- Carries the plug-in connections at the back of a robot's base: three heavy-duty connectors and one air union.
- Datum: the middle of the collar it closes, seen from inside the base, x to the right.
- Collar: hollow section 250 x 100 mm with 8 mm walls. Four M4 threads in its end face at x ±121, height ±25 mm.
- Connectors at x -85, -25 and +35. Each body needs a 35 x 66 mm opening; its flange is 45 x 94 x 4 mm, with four M4 x 8 screws at ±16 and ±41.5 mm.
- Air union at x +90, thread M20.
- Load: plugs pushed and pulled by hand. Dusty hall.
- Yearly need: 60.

The connectors' upper and lower screws sit at ±41.5 mm, partly over the collar's wall, which begins at ±42. A nut won't fit there, and a screw that came through would hit the wall. So the panel itself is tapped M4 and is 5 mm thick: the 8 mm screw passes the 4 mm flange and ends 4 mm deep, inside the plate.

Mild steel takes those threads directly. The outline, the three openings and the 20.5 mm hole for the union are laser-cut, then the connector holes are tapped.

At 258 x 108 mm the plate stands 4 mm past the collar all round and covers the joint. Four 4.5 mm holes take its own screws, so the panel comes off with all its connectors in place.

The part in build123d (millimetres):

```python
"""Connector panel."""

from build123d import *

DOWN = (Align.CENTER, Align.CENTER, Align.MAX)
CUT = Mode.SUBTRACT


def corners(a, b, about=(0, 0)):
    return [(about[0] + i * a, about[1] + j * b) for i in (-1, 1) for j in (-1, 1)]


def on_y(points, y, way=1):
    return [Plane((x, y, z), x_dir=(1, 0, 0), z_dir=(0, way, 0)).location for x, z in points]


CLEAR = {3: 3.4, 4: 4.5, 5: 5.5, 6: 6.6, 8: 9, 10: 11, 12: 13.5, 16: 17.5, 20: 22}
BOX_W = 250
BOX_H = 100
BOX_WALL = 8
PANEL_T, PANEL_SCREWS = 5, corners((BOX_W - BOX_WALL) / 2, 25)
INLET_X = (-85, -25, 35)
INLET_CUT = (35, 66)
INLET_SCREWS = corners(16, 41.5)
AIR_INLET_X = 90
AIR_INLET_D = 20


def drilled(places, d, depth):
    with Locations(*places):
        Cylinder(d / 2, depth, align=DOWN, mode=CUT)


with BuildPart() as panel:
    with BuildSketch(Plane.XZ):
        RectangleRounded(BOX_W + 8, BOX_H + 8, 2 * BOX_WALL)
        with Locations(*[(x, 0) for x in INLET_X]):
            RectangleRounded(*INLET_CUT, 3, mode=CUT)
    extrude(amount=-PANEL_T)
    drilled(on_y(PANEL_SCREWS, PANEL_T), CLEAR[4], PANEL_T)
    drilled(on_y([(x + a, b) for x in INLET_X for a, b in INLET_SCREWS], PANEL_T), 4, PANEL_T)
    drilled(on_y([(AIR_INLET_X, 0)], PANEL_T), AIR_INLET_D + 0.5, PANEL_T)

result = panel.part
```
